This cross member joins a conveyor stand's rails at the front and carries both front legs. Positions are from its middle and its underside; left is as seen from the front.

- Rails 30 mm wide and 40 high butt on its back at ±172 mm, flush underneath. With 3 mm end caps it finishes flush with their outer sides.
- Corner angles on the back have 5 mm holes: left at 139 mm (20 high) and 119 (10), right at 139 (10) and 119 (20).
- A strap under each corner has an M8 screw at ±172 mm, reaching 19 mm up.
- Each leg's sleeve sits on top. Two M8 screws, 54 mm apart, reach 17 mm down into a nut bar 20 x 8 x 76 mm.
- Sleeves slide without steps from ±145 to ±118 mm.
- Each sleeve's screws pull up with 3.4 kN together.
- 300 a year, for oily shop floors.

Sleeves that slide without steps need a continuous slot, so this is a C section: 30 x 40 x 3 mm S355 tube, normalised, sawn to 368 mm and slit along its top. It is then powder coated. The slot runs out at both ends, where the sleeves go in with their nut bars already hung on the screws.

The slot is 10 mm wide. It passes the M8 screws and leaves the nut bar 5 mm of bearing on each lip. With the pull taken at the lips' edges, their roots see 3,400 / 2 × 7 / (76 × 3² / 6) = 104 MPa.

With the legs fully out, a sleeve screw points straight down at each strap screw. The 40 mm height keeps their tips 40 − 17 − 19 = 4 mm apart.

The underside stays closed and holds a rivet nut for each strap. Since the slot faces up and lets liquid in, there is an 8 mm drain hole in the middle. The back is drilled for riveting the corner angles.

The model, in OpenSCAD:

```openscad
// Front member.

$fn = 96;

RIVET_HOLE = 5;
RIVNUT_D = 11;
RIVNUT_HEAD = 12;
COAT = 0.2;  // room for the powder coat
WALL = 2;
INSIDE_R = 1;
RAIL_W = 30;
RAIL_H = 40;
RAIL_Y = 172;
INNER_Y = RAIL_Y - RAIL_W / 2;
END_T = 3;
FRONT_L = 2 * (RAIL_Y - END_T) + RAIL_W;
FRONT_WALL = 3;  // the front member is a C section, slit from tube
SLOT_W = 10;
DRAIN_D = 8;
// from the corner, and below mid-height, where z = 0
RIVETS_A = [[18, 10], [38, 0]];
RIVETS_B = [[18, 0], [38, 10]];
SIDES = [1, -1];  // left (+y), right
eps = 0.01;

// A hole up from z = 0, with a 90 degree countersink at its mouth if it has a head.
module drill(d, depth, head = 0) {
    translate([0, 0, -eps])
        cylinder(d = d, h = depth + eps);
    if (head > 0)
        translate([0, 0, -eps])
            cylinder(r1 = head / 2 + eps, r2 = 0, h = head / 2 + eps);
}

module rivet_holes(points) {
    for (p = points)
        translate([RAIL_W / 2, p[0], -p[1]])
            rotate([0, -90, 0])
                drill(RIVET_HOLE, 3 * WALL);
}

module rivnut_holes(points) {
    for (p = points)
        translate([p[0], p[1], -RAIL_H / 2])
            drill(RIVNUT_D + COAT, 4 * WALL, RIVNUT_HEAD + COAT);
}

module rounded_rectangle(w, h, r) {
    offset(r = r)
        square([w - 2 * r, h - 2 * r], center = true);
}

// A tube along y, centred on the origin.
module tube(w, h, length, wall = WALL) {
    rotate([90, 0, 0])
        linear_extrude(height = length, center = true)
            difference() {
                rounded_rectangle(w, h, wall + INSIDE_R);
                rounded_rectangle(w - 2 * wall, h - 2 * wall, INSIDE_R);
            }
}

FRONT_NUTS = [for (s = SIDES) [0, s * RAIL_Y]];
MEMBER_RIVETS = concat(
    [for (p = RIVETS_B) [INNER_Y - p[0], p[1]]],
    [for (p = RIVETS_A) [p[0] - INNER_Y, p[1]]]
);

module member() {
    difference() {
        tube(RAIL_W, RAIL_H, FRONT_L, FRONT_WALL);
        translate([-SLOT_W / 2, -FRONT_L / 2 - eps, 0])
            cube([SLOT_W, FRONT_L + 2 * eps, RAIL_H]);
        rivnut_holes(FRONT_NUTS);
        rivet_holes(MEMBER_RIVETS);
        translate([0, 0, -RAIL_H / 2])
            drill(DRAIN_D, 2 * FRONT_WALL);
    }
}

member();
```
